In a woodworking jig, a tilting plate hangs from two of these pins, one at each end. Measured outward from the end wall's inner side, the wall's lug fills 0 to 3.1 mm and the plate's bracket 3.5 to 7 mm; the plate's own end stands 0.4 mm inward of that side once it is screwed to the bracket. Both bores are still to be sized to the pin. The plate swings up to 32° by hand, in dry, dusty air, and one pin may briefly carry 150 N across its axis. It may stand out 2 mm at most beyond the bracket. Each jig takes two, so 5,000 a year.

The pin must be fixed in one part, turn in the other and never work loose. I make it stepped, turned from free-cutting steel and zinc plated.

The thin end is 6 mm and is pressed into a 5.98 mm bore over the bracket's full 3.5 mm. The thick end is 8.96 mm and turns in a 9 mm bore, so the larger diameter takes the wear. The shoulder between them sets the press depth and stops the pin from moving outward. The journal ends 0.2 mm inside the wall, only 0.2 mm from the plate's end, so it cannot back out either. No clip or thread is needed.

From the middle of the lug to the shoulder is 1.95 mm, so bending at the thin end is 150 × 1.95 / 21.2 = 14 MPa. A long chamfer on the thin end starts the pin straight and stands 0.9 mm beyond the bracket.

The model, in FreeCAD:

```python
"""Pivot pin. Pressed into the bracket from inside, up to the shoulder; the plate's end keeps it there.

Z runs outward from the shoulder, which lies 3.5 mm outward of the end wall's inner side.
"""

import FreeCAD as App
import Part
from FreeCAD import Vector

HOUSING_T = 7
RECESS_T = 3.5
PIVOT_D = 6
PIVOT_JOURNAL = 9


def turned(outline):
    """A piece turned about Z from its outline (radius, z)."""
    points = [Vector(r, 0, z) for r, z in outline]
    face = Part.Face(Part.makePolygon(points + points[:1]))
    return face.revolve(Vector(0, 0, 0), Vector(0, 0, 1), 360)


def pivot_pin_outline():
    r, journal, out, back = PIVOT_D / 2, PIVOT_JOURNAL / 2 - 0.02, HOUSING_T - RECESS_T + 0.9, -RECESS_T - 0.2
    return [(r - 0.5, out), (r, out - 0.9), (r, 0), (journal, 0), (journal, back + 0.3), (journal - 0.3, back)]


outline = pivot_pin_outline()

result = turned([(0, outline[0][1]), *outline, (0, outline[-1][1])])
Part.show(result)
```
